One shaft a generator, 4,000 a year, joins a wheel to a magnet rotor outdoors. Take the front bearing's rear face as zero, forward positive. Bearings of 17 mm bore sit at 0 to 12 and -85 to -73. A rotor core of 22 mm bore, with a 6 x 6 x 20 key, fills -52.2 to -23.2; it is pushed on from the rear and kept by a 1.2 mm circlip. A keyless hub, bored 17 H7 and 15.5 to 17 long with its washer, starts at 12. An M16 x 1.5 nut, 16 high, clamps it against the bearing at 80 N m, with 24 kN; its nylon insert ends 15 from its face. The shaft must be held from its front end meanwhile. Peak torque is 45 N m.

The clamp force runs through the bearing's inner ring, so a 24 mm collar backs it, at about 140 MPa. The same collar stops the rotor core. Behind it the seats step down: a 22.03 press seat, 21.9 where the core slips over, then the 17.01 rear journal.

The hub seat is 16.98 and ends at 26.5, 1 mm short of the front of the shortest hub and washer, so the nut always clamps. The thread ends at 45 with a 1 mm chamfer, which just leaves the insert on full thread with the longest hub. A 14 mm undercut behind the thread frees the tool and carries 24,000 / 154 = 156 MPa.

An 8 mm hexagon socket, 12 deep, holds the shaft. Its flanks may see 510 MPa, so I choose stainless 420, hardened to 30 HRC, which yields at about 740 and resists rust. It is turned from bar, milled and broached soft, then ground on the four seats.

The part in build123d (millimetres):

```python
"""Shaft, along z, with its threaded front end toward +z. z = 0 is the middle of the rotor core; the front bearing's rear face, the brief's zero, is at z = 37.7."""

import math
from build123d import *

CUP_LONG = 40
JOINT_GAP = 2.4  # between the rims of the two housing halves, which clamp the stator and hold a bearing each
DRILL_POINT = 140
BOSS_HIGH = 12
STACK = 29
CORE_SEAT_D, CORE_PRESS, CORE_SLIP = 22, 0.03, 0.1  # the core slips over the shaft as far as its seat
COLLAR_D = 24  # from the core to the front bearing, whose inner ring it backs against the hub nut with 140 MPa
KEY_WIDE = 6
KEY_LONG = 20
KEYWAY_SHAFT = 3.5
STACK_PLAY = 0.25
SHAFT_GROOVE_D = 21
SHAFT_GROOVE_WIDE = 1.3
RELIEF_R, RELIEF_DEEP, RELIEF_WIDE, RELIEF_SLOPE = 0.6, 0.2, 2, 15  # DIN 509 E at each ground seat
REAR_CENTRE_D, FRONT_CENTRE_D, CENTRE_ANGLE = 4, 10, 60  # in the ends of the shaft
BEARING_BORE = 17
BEARING_WIDE = 12
BEARING_SUNK = 3.5
JOURNAL_PRESS = 0.01  # k6
HUB_SEAT_PLAY = 0.02  # in a hub bored 17 H7
HUB_SEAT_LONG = 14.5  # in front of the bearing
SHAFT_CHAMFER, EDGE_BREAK = 1, 0.25
THREAD_D = 16
THREAD_LONG = 18.5
UNDERCUT_D, UNDERCUT_WIDE = 14, 2.5  # frees the threading tool, so that the nut runs right up to the hub seat
HOLD_FLATS, HOLD_DEEP = 8, 12  # hexagon socket in the shaft's end for a bit with the flats of ISO 2936
HOLD_PILOT_D, HOLD_PILOT_DEEP = 8.1, 15  # with room for the broach's chips
WAVE_HIGH = 1.9
SHIM_THICK = 0.5
RIM_X = JOINT_GAP / 2
BOSS_TOP = CUP_LONG + BOSS_HIGH
BEARING_TOP = BOSS_TOP - BEARING_SUNK  # from the rim of a housing half to the front bearing's front face, or to the floor of the rear bearing's seat
FRONT_BEARING_X = RIM_X + BEARING_TOP - BEARING_WIDE
SHIM_X = -RIM_X - BEARING_TOP
WAVE_X = SHIM_X + SHIM_THICK
REAR_BEARING_X = WAVE_X + WAVE_HIGH
REAR_SHOULDER_X = REAR_BEARING_X + BEARING_WIDE
CORE_SEAT_X = -STACK / 2 - STACK_PLAY
SHAFT_GROOVE_X = CORE_SEAT_X - SHAFT_GROOVE_WIDE
HUB_SEAT_X = FRONT_BEARING_X + BEARING_WIDE
THREAD_X = HUB_SEAT_X + HUB_SEAT_LONG
SHAFT_END_X = THREAD_X + THREAD_LONG
JOURNAL_D, HUB_SEAT_D = BEARING_BORE + JOURNAL_PRESS, BEARING_BORE - HUB_SEAT_PLAY
KEYWAY_FLOOR = CORE_SEAT_D / 2 - KEYWAY_SHAFT
UP = (Align.CENTER, Align.CENTER, Align.MIN)


def tan(degrees):
    return math.tan(math.radians(degrees))


def point_long(diameter, angle):
    """Length of a drill's or countersink's point, out to this diameter."""
    return diameter / 2 / tan(angle / 2)


def corners(sketch, *points):
    """The sketch's vertices that lie nearest to these points."""
    return [sketch.vertices().sort_by_distance(point)[0] for point in points]


BACKWARD = Rot(180, 0, 0)


def shaft_section(stock=0):
    """Half section of the shaft, radius along x, from the rear; stock lies on the four seats that are ground."""
    journal, seat = JOURNAL_D / 2 + stock, (CORE_SEAT_D + CORE_PRESS) / 2 + stock
    hub = journal if stock else HUB_SEAT_D / 2
    slip, groove, collar, neck, screw = (d / 2 for d in (CORE_SEAT_D - CORE_SLIP, SHAFT_GROOVE_D, COLLAR_D, UNDERCUT_D, THREAD_D))

    def relief(radius, shoulder, way):
        """Run-out, start of the floor and corner of the undercut at a shoulder."""
        floor, mouth = radius - stock - RELIEF_DEEP, shoulder + way * RELIEF_WIDE
        return [(radius, mouth + way * stock / tan(RELIEF_SLOPE)), (floor, mouth - way * RELIEF_DEEP / tan(RELIEF_SLOPE)), (floor, shoulder)]

    rear, middle, front = relief(journal, REAR_SHOULDER_X, -1), relief(seat, STACK / 2, -1), relief(journal, FRONT_BEARING_X, 1)
    ends = [(journal, REAR_BEARING_X), (screw, SHAFT_END_X)]
    edges = [(slip, REAR_SHOULDER_X), (seat, CORE_SEAT_X), (collar, FRONT_BEARING_X)]
    undercut = [(neck, THREAD_X), (neck, THREAD_X + UNDERCUT_WIDE - (screw - neck)), (screw, THREAD_X + UNDERCUT_WIDE)]
    outline = [(0, REAR_BEARING_X), ends[0], *rear, edges[0],
               (slip, SHAFT_GROOVE_X), (groove, SHAFT_GROOVE_X), (groove, CORE_SEAT_X), edges[1],
               *middle, (collar, STACK / 2), edges[2],
               *front[::-1], (journal, HUB_SEAT_X), (hub, HUB_SEAT_X),
               (hub, THREAD_X - (hub - screw)), (screw, THREAD_X), *undercut, ends[1], (0, SHAFT_END_X)]
    with BuildSketch(mode=Mode.PRIVATE) as section:
        Polygon(*dict.fromkeys(outline), align=None)
        chamfer(corners(section, ends[0]), SHAFT_CHAMFER + stock)
        chamfer(corners(section, ends[1]), SHAFT_CHAMFER)
        chamfer(corners(section, *edges), EDGE_BREAK)
        fillet(corners(section, rear[-1], middle[-1], front[-1], undercut[0]), RELIEF_R)
    return section.face()


section = shaft_section()
with BuildPart() as shaft:
    with BuildSketch(Plane.XZ):
        add(section)
    revolve(axis=Axis.Z)
    with Locations((0, 0, REAR_BEARING_X)):
        Cone(REAR_CENTRE_D / 2, 0, point_long(REAR_CENTRE_D, CENTRE_ANGLE), align=UP, mode=Mode.SUBTRACT)
    with Locations((0, 0, SHAFT_END_X)):
        CounterSinkHole(HOLD_PILOT_D / 2, FRONT_CENTRE_D / 2, HOLD_PILOT_DEEP, CENTRE_ANGLE)
    with Locations(Pos(0, 0, SHAFT_END_X - HOLD_PILOT_DEEP) * BACKWARD):
        Cone(HOLD_PILOT_D / 2, 0, point_long(HOLD_PILOT_D, DRILL_POINT), align=UP, mode=Mode.SUBTRACT)
    with BuildSketch(Plane.XY.offset(SHAFT_END_X)):
        RegularPolygon(HOLD_FLATS / 2, 6, major_radius=False)
    extrude(amount=-HOLD_DEEP, mode=Mode.SUBTRACT)
    with BuildSketch(Plane.YZ.offset(KEYWAY_FLOOR)):
        SlotOverall(KEY_LONG, KEY_WIDE, rotation=90)
    extrude(amount=KEY_WIDE, mode=Mode.SUBTRACT)

result = shaft.part
```
